If a cylinder of our motion platform runs past its inner end, something soft has to catch the piston before metal meets metal.

Heights are from the floor of the seat it stands in. The seat is 54.2 mm in diameter and 3 mm deep. Above it the well is 59 mm wide up to 22 mm, and then comes a 60 mm bore. A ball nut of 43 mm diameter hangs below the piston and dips through the middle. The piston's flat face, 56.5 mm across, is at 39 mm when the working stroke ends, and at 18 mm when metal touches. Leave at least 8 mm of free travel after the working stroke, for a stop under power. Then take up 45 J with no more than 12 kN. Grease is present. It must stay in its seat when the piston leaves. We need 600 a year.

Catching 45 J in about 10 mm means a mean force of 4.5 kN in a narrow ring of space. A solid ring uses that space well, so I use polyurethane of 95 Shore A, which stands grease. At 600 a year, turning it from rod needs no mould.

The ring is 28 mm high. The piston has 11 mm of free travel and then 10 mm of squeeze before metal touches. The bore is 46 mm, 1.5 mm clear of the nut all round. The outside is 55 mm, so it presses into the 54.2 mm seat and stays there, with 2 mm to the well's wall for bulging.

That room matters, because the material changes shape but hardly its volume. Squeezed from 28 to 18 mm, its 714 mm² section grows to 1,110 mm², of about 1,280 mm² between nut and well. I estimate 52 J and 10 kN at that point, still to be tested.

CAD program (FreeCAD, mm):

```python
"""Buffer ring. Polyurethane of 95 Shore A: about 10 kN and 52 J in 10 of travel, by when it nearly fills the room between well and nut."""

import FreeCAD as App
import Part
from FreeCAD import Vector

LEAD_IN = 0.5
BUFFER_D = 55
BUFFER_BORE = 46
BUFFER_H = 28


def half_section(points):
    """The face of a round piece, from (diameter, z) points."""
    corners = [Vector(d / 2, 0, z) for d, z in points]
    return Part.Face(Part.makePolygon(corners + corners[:1]))


def ring_points(outside, inside, height, edge=0.3):
    return [(inside + 2 * edge, 0), (outside - 2 * edge, 0), (outside, edge), (outside, height - edge), (outside - 2 * edge, height),
            (inside + 2 * edge, height), (inside, height - edge), (inside, edge)]


def ring(outside, inside, height, edge=0.3):
    section = half_section(ring_points(outside, inside, height, edge))
    return section.revolve(Vector(0, 0, 0), Vector(0, 0, 1), 360)


BUFFER_RING = (BUFFER_D, BUFFER_BORE, BUFFER_H, LEAD_IN)

result = ring(*BUFFER_RING)
Part.show(result)
```
